Students crank a worm drive with this part, which needs 3.9 N m at normal full load; the hand should push with no more than 60 N. It fits a 20 mm shaft with a 6 x 6 x 14 mm key. The shaft stands out 29 mm from the bearing ring that the part butts against, and an M10 screw with a 28 mm washer clamps it from the front. That ring ends 33 mm in front of a flat post, and the bearing's screw heads reach 24 mm from the post. To one side, a turning head passes 137 mm from the shaft axis. A spinning grip runs on a 10 mm shoulder pin with a 13 mm long M8 thread. Hands are often oily, and 200 are wanted a year.

Keeping under 60 N needs a crank radius of at least 3.9/60 = 65 mm. I put the grip at 75 mm, which gives 52 N, and make the wheel 172 mm across. That leaves 51 mm beside the turning head for knuckles.

The wheel is dished: the 16 mm rim lies 50 mm in front of the hub's back, so fingers have 75 mm to the post. Fifteen lobes inside the rim keep oily fingers from sliding.

A356 sand casting suits this shape and number, since a die would not pay. It asks for 2 degrees of draft on the three 7.1 mm thick spokes (8 mm measured along the shaft), 4 on the grip boss, and 2 mm radii. One spoke runs straight to the boss, which is 20 mm deep to hold the whole M8 thread.

The hub is 30 mm long, 1 mm more than the shaft, so the end washer clamps it. It is bored to 20 mm and broached for the key, and the wheel is polished.

The part in FreeCAD (millimetres):

```python
"""Handwheel."""

import math

import FreeCAD as App
import Part
from FreeCAD import Vector

UCF204 = dict(side=86, bolts=64, hole=12, flange=12, hub=60, high=25.5, bore=20, ring=28.2, start=2.3, end=33.3, grub=6, grub_l=5, grub_at=28.5)
HAND_KEY = dict(w=6, h=6, l=14, shaft=3.5, hub=2.8)
HAND_D, RIM_D, RIM_Z = 172, 16, 50
HUB_D, HUB_BACK_D, HUB_L = 48, 40, 30
SPOKE_W, SPOKE_T, SPOKE_BLEND, DRAFT, CAST_R = 24, 8, 12, 2, 2
SCALLOP_STEP, SCALLOP_D, SCALLOP_IN = 20, 24, 66
CRANK_R = 75
BOSS_D = 22
BOSS_H = 20
PIN_THREAD = 8

ORIGIN, UP = Vector(0, 0, 0), Vector(0, 0, 1)


def keyed_bore(key, diameter, length):
    keyway = Part.makeBox(diameter / 2 + key["hub"], key["w"], length, Vector(0, -key["w"] / 2, 0))
    return Part.makeCylinder(diameter / 2, length).fuse(keyway)


def corner_arc(before, corner, after, radius):
    """The arc that rounds a corner between two straight lines."""
    u, v = (before - corner).normalize(), (after - corner).normalize()
    half = u.getAngle(v) / 2
    reach = radius / math.tan(half)
    middle = corner + (u + v).normalize() * (radius / math.sin(half) - radius)
    return Part.Arc(corner + u * reach, middle, corner + v * reach)


def window_outline(z):
    """The window between the spokes at 0 and 120 degrees, drawn in by the draft at height z."""
    inset = z * math.tan(math.radians(DRAFT))
    side, hub, blend = SPOKE_W / 2 + inset, HUB_D / 2 + 4 + inset, SPOKE_BLEND - inset
    turn = math.asin((side + blend) / (hub + blend))
    centre = Vector((hub + blend) * math.cos(turn), side + blend, z)
    bend = (2.5 * math.pi + turn) / 2

    def across(p):
        # mirrored in the window's middle line, at 60 degrees
        c, s = math.cos(math.radians(120)), math.sin(math.radians(120))
        return Vector(p.x * c + p.y * s, p.x * s - p.y * c, p.z)

    far = Vector(HAND_D, side, z)
    foot = Vector(centre.x, side, z)
    middle = centre + Vector(blend * math.cos(bend), blend * math.sin(bend), 0)
    on_hub = Vector(hub * math.cos(turn), hub * math.sin(turn), z)
    hub_middle = Vector(hub * math.cos(math.radians(60)), hub * math.sin(math.radians(60)), z)
    curves = [
        Part.LineSegment(far, foot),
        Part.Arc(foot, middle, on_hub),
        Part.Arc(on_hub, hub_middle, across(on_hub)),
        Part.Arc(across(on_hub), across(middle), across(foot)),
        Part.LineSegment(across(foot), across(far)),
        Part.LineSegment(across(far), far),
    ]
    return Part.Wire([curve.toShape() for curve in curves])


def handwheel_casting():
    """A dished wheel; z = 0 at the hub's back, the crank on +x."""
    rim, web = (HAND_D - RIM_D) / 2, HUB_L - SPOKE_T / 2
    window = Part.makeLoft([window_outline(0), window_outline(RIM_Z + RIM_D)], True, True)
    windows = [window.rotated(ORIGIN, UP, a) for a in (0, 120, 240)]

    # the fingers lie between these
    scallop = Part.makeCylinder(
        SCALLOP_D / 2, SPOKE_T + 1, Vector(SCALLOP_IN + SCALLOP_D / 2, 0, RIM_Z - (SPOKE_T + 1) / 2)
    )
    scallop = scallop.makeFillet(SPOKE_T / 2, [e for e in scallop.Edges if isinstance(e.Curve, Part.Circle)])
    scallop = scallop.cut(
        Part.makeBox(SCALLOP_D, 2 * SCALLOP_D, SCALLOP_D, Vector(rim - 2, -SCALLOP_D, RIM_Z - SCALLOP_D / 2))
    )

    p = [
        Vector(x, 0, z)
        for x, z in [
            (0, 0), (HUB_BACK_D / 2 + 4, 0), (HUB_BACK_D / 2 + 5, web - SPOKE_T - 1.5), (rim, RIM_Z - SPOKE_T / 2), (rim, RIM_Z + SPOKE_T / 2),
            (HUB_D / 2, web), (HUB_D / 2 - 0.5, HUB_L), (0, HUB_L),
        ]
    ]
    p[1] = Vector(HUB_BACK_D / 2, 0, 0)
    p[2] = Vector(HUB_BACK_D / 2 + 1, 0, web - SPOKE_T - 1.5)
    under = corner_arc(p[1], p[2], p[3], 2.5)
    over = corner_arc(p[4], p[5], p[6], 2.5)
    section = Part.Face(Part.Wire([
        Part.makePolygon([p[0], p[1], under.StartPoint]),
        under.toShape(),
        Part.makePolygon([under.EndPoint, p[3], p[4], over.StartPoint]),
        over.toShape(),
        Part.makePolygon([over.EndPoint, p[6], p[7], p[0]]),
    ]))

    def along_spoke(edge):
        half = (edge.FirstParameter + edge.LastParameter) / 2
        middle, tangent = edge.valueAt(half), edge.tangentAt(half)
        return HUB_D / 2 + 3 < math.hypot(middle.x, middle.y) < rim - 5 and abs(tangent.z) < 0.8 and abs(middle.y) > 1

    wheel = section.revolve(ORIGIN, UP, 360).cut(windows)
    wheel = wheel.makeFillet(CAST_R, [e for e in wheel.Edges if along_spoke(e)])
    wheel = wheel.fuse(Part.makeTorus(rim, RIM_D / 2, Vector(0, 0, RIM_Z)))
    for spoke in (0, 120, 240):
        for k in range(1, 120 // SCALLOP_STEP):
            wheel = wheel.fuse(scallop.rotated(ORIGIN, UP, spoke + k * SCALLOP_STEP))
    boss_end = BOSS_D / 2 - BOSS_H / 2 * math.tan(math.radians(2 * DRAFT))
    boss = Part.makeCone(BOSS_D / 2, boss_end, BOSS_H / 2, Vector(CRANK_R, 0, RIM_Z)).fuse(
        Part.makeCone(boss_end, BOSS_D / 2, BOSS_H / 2, Vector(CRANK_R, 0, RIM_Z - BOSS_H / 2))
    )
    return wheel.fuse(boss)


pin_hole = Part.makeCylinder(PIN_THREAD / 2, RIM_Z + RIM_D, Vector(CRANK_R, 0, 0))

result = handwheel_casting().cut(keyed_bore(HAND_KEY, UCF204["bore"], HUB_L)).cut(pin_hole)
Part.show(result)
```
